A camera drone has two of these fore-and-aft beams, 240 a year, each carrying a pair of rotors at either end. From the beam's middle (y along it, z up, mm), clamps made for an octagon 20 wide and 24 high with 5 mm corners grip it over y = ±39 and, at both ends, from 100 to 106 and from 135 to 141, with M3 bolts upright through it at y = ±27 and across it at ±33; each rotor pair lifts with up to 60 N at y = ±120.5. At the middle, twelve 2.2 mm motor leads and two light leads pass from inside it into a like tube that comes from the inner side, 35° below level, and an antenna's 3 mm ferrule enters through the upper outer corner face, 0.8 above that face's middle; its 1.4 mm lead leaves with the others.

The beam has to be light, hollow for the leads and unable to turn in its clamps. Octagonal phenolic tube does all three and insulates as well. It is sawn to 285 mm, which leaves 1.5 mm beyond the end clamps.

With a 1.5 mm wall the section modulus is 614 mm³. At the middle clamp's mouth, 60 N at 81.5 mm gives 4,890 N·mm, or 8 MPa. Bending stiffness is the weaker side: at 7 GPa the end rises about 0.2 mm.

The leads leave through a milled port 18 mm long. It opens the inner wall from 3.5 mm above the axis downwards and runs on into the underside, because the other tube arrives from below. This is a large cut, but it lies wholly inside the middle clamp, which bridges it.

The bolt holes are 3.2 mm, set 6 mm apart along the tube so that upright and cross bolts miss each other. The antenna's hole is 4.5 mm.

CAD program (FreeCAD, mm):

```python
"""Boom."""

import math
import FreeCAD as App
import Part
from FreeCAD import Vector

TUBE = (20, 24, 5)  # octagon: width, height, corner
TUBE_WALL = 1.5
BOOM_LENGTH = 285
PORT_LENGTH, PORT_TOP, PORT_FLOOR, PORT_R = 18, 3.5, -4.5, 3  # wire port in the boom, inside the middle clamp
COAX_HOLE = 4.5
CLEAR3 = 3.2
TEE_UPRIGHT_Y, TEE_CROSS_Y = 27, 33
SMA_SHIFT = 0.8


def octagon(grow=0):
    """Corners of the tubes' section, with every face moved out by grow."""
    x, y, corner = TUBE[0] / 2 + grow, TUBE[1] / 2 + grow, TUBE[2] + grow * (2 - math.sqrt(2))
    return [(x, corner - y), (x, y - corner), (x - corner, y), (corner - x, y), (-x, y - corner), (-x, corner - y), (corner - x, -y), (x - corner, -y)]


def corner_face(grow):
    """Place of the antenna's hole on the boom's upper outer corner face, with that face moved out by grow."""
    (x0, z0), (x1, z1) = octagon(grow)[1:3]
    middle = App.Placement(Vector((x0 + x1) / 2, 0, (z0 + z1) / 2), App.Rotation(Vector(0, 1, 0), 45))
    return middle * App.Placement(Vector(-SMA_SHIFT, 0, 0), App.Rotation())


def octagon_bar(grow=0):
    """Solid bar of the octagon's section, as long as the boom."""
    points = [Vector(x, -BOOM_LENGTH / 2, z) for x, z in octagon(grow)]
    return Part.Face(Part.makePolygon(points + points[:1])).extrude(Vector(0, BOOM_LENGTH, 0))


boom = octagon_bar().cut(octagon_bar(-TUBE_WALL))

port = Part.makeBox(TUBE[0], PORT_LENGTH, TUBE[1], Vector(PORT_FLOOR - TUBE[0], -PORT_LENGTH / 2, PORT_TOP - TUBE[1]))
port = port.makeFillet(PORT_R, [e for e in port.Edges if e.BoundBox.XLength > TUBE[0] / 2])
boom = boom.cut(port)

for y in (-TEE_UPRIGHT_Y, TEE_UPRIGHT_Y):
    boom = boom.cut(Part.makeCylinder(CLEAR3 / 2, 2 * TUBE[1], Vector(0, y, -TUBE[1]), Vector(0, 0, 1)))
for y in (-TEE_CROSS_Y, TEE_CROSS_Y):
    boom = boom.cut(Part.makeCylinder(CLEAR3 / 2, 2 * TUBE[0], Vector(-TUBE[0], y, 0), Vector(1, 0, 0)))

coax_hole = Part.makeCylinder(COAX_HOLE / 2, 2 * TUBE_WALL, Vector(0, 0, 0), Vector(0, 0, -1))
boom = boom.cut(coax_hole.transformed(corner_face(0).toMatrix()))

result = boom.removeSplitter()
Part.show(result)
```
